The fitter ties a cable bundle through a window in the back of a robot's upper arm. The window needs a lid. Datum: the shoulder joint's axis; y across the arm, z along it, depths measured backward.

- The lid lies in a recess with its floor at depth 65, from y = -34 to 34 and z = 14 to 108, with 7 mm corners.
- M3 threads at y = ±28.5, z = 21 and 101.
- The arm's back rises in a straight line from depth 66.7 at z = -5.9 to 73.1 at z = 66.2. From there it follows an arc of radius 500 whose centre is 425 in front of the axis at z = 110. Toward both sides the back falls away by 2 %.
- At the end of its travel the arm's back comes within 3 mm of the shoulder, so nothing on the lid may stand out from the arm's back by more than 1.5 mm.
- Two a year, opened only for cable work.

The recess floor is flat and the arm's back is not, so the lid is a wedge: about 3 mm thick at the lower end and 9.6 mm at the upper. I leave it solid. It weighs about 45 g; hollowing it to 2.4 mm walls would save about 25 g and add walls to print. Centred about 100 mm from the shoulder joint's axis, those 25 g load the joint with less than 0.03 N m.

It is ABS, printed on its flat seat with the curved back upward, and painted like the arm.

All round it is 0.4 mm smaller than the recess, which makes it 67.2 x 93.2 mm. The outer face follows the arm's own curve, set 0.4 mm deeper along the middle. At its sides, where the arm's back falls away, the lid stands about 0.3 mm proud.

Four 3.4 mm holes take the screws. Their heads sit in 6.5 mm wells, 3 mm above the seat. That height is the same at both ends, and one screw length serves all four. At the thin lower end the button heads stand about 1 mm proud.

CAD program (build123d, mm):

```python
"""Upper arm hatch."""

import math
from build123d import *

SIDE = Plane.XZ
BACK = Plane.YZ


def corners(u, v, at=(0, 0)):
    return [(at[0] + a * u, at[1] + b * v) for a, b in ((1, 1), (-1, 1), (-1, -1), (1, -1))]


def disc(d, at=(0, 0)):
    return [(*at, d / 2)]


def oblong(u0, u1, v0, v1, r):
    return [(u1 - r, v1 - r, r), (u0 + r, v1 - r, r), (u0 + r, v0 + r, r), (u1 - r, v0 + r, r)]


UPPER_ARM = 305
J3_AT = (0, UPPER_ARM)
SEAM = 0.4
CLEAR = {2.5: 2.9, 3: 3.4, 4: 4.5, 5: 5.5, 6: 6.6, 8: 9, 10: 11}  # ISO 273 medium
SINK = {2.5: 5, 3: 6.2, 4: 8, 5: 9.5, 6: 11, 8: 15, 10: 18}  # round ISO 4762 heads
ARM_BOW = (168, 133.5)  # centre of the arm's hollow front
ARM = [(0, 0, 67), (*ARM_BOW, -145.5), (*J3_AT, 47), (425, 110, 500)]
HATCH, HATCH_SEAT, HATCH_SCREWS = oblong(-34, 34, 14, 108, 7), -65, corners(28.5, 40, (0, 61))


def level(view, height):
    return view.offset(-height if view is SIDE else height)


def path(outline, inset=0):
    """The arcs and tangents of an outline."""
    circles = [(Vector(u, v), r - inset) for u, v, r in outline]
    if len(circles) == 1:
        return [Edge.make_circle(circles[0][1], Plane(circles[0][0]))]
    pairs = list(zip(circles, circles[1:] + circles[:1]))
    ways = [math.atan2((b - a).Y, (b - a).X) + math.asin((ra - rb) / (b - a).length) for (a, ra), (b, rb) in pairs]
    edges = []
    for (here, there), come, go in zip(pairs, ways[-1:] + ways, ways):
        sweep = (go - come) % math.tau if here[1] > 0 else -((come - go) % math.tau)
        a, b, c, d = (centre + Vector(math.sin(t), -math.cos(t)) * r for (centre, r), t in ((here, come), (here, come + sweep / 2), (here, go), (there, go)))
        edges += [Edge.make_three_point_arc(a, b, c), Edge.make_line(c, d)]
    return edges


def wrap(outline, inset=0):
    return Face(Wire(path(outline, inset)))


def slab(view, outline, a, b, inset=0):
    """An outline extruded from height a to b."""
    return Solid.extrude(level(view, a) * wrap(outline, inset), level(view, b).origin - level(view, a).origin)


def posts(view, points, d, a, b):
    return [slab(view, disc(d, p), a, b) for p in points]


def cut(*bodies):
    add(list(bodies), mode=Mode.SUBTRACT)


with BuildPart() as hatch:
    add(slab(BACK, HATCH, -80, HATCH_SEAT, SEAM))
    add(slab(SIDE, ARM, -50, 50, SEAM), mode=Mode.INTERSECT)
    cut(*posts(BACK, HATCH_SCREWS, CLEAR[3], -80, HATCH_SEAT), *posts(BACK, HATCH_SCREWS, SINK[3] + 0.3, -80, HATCH_SEAT - 3))

result = hatch.part
```
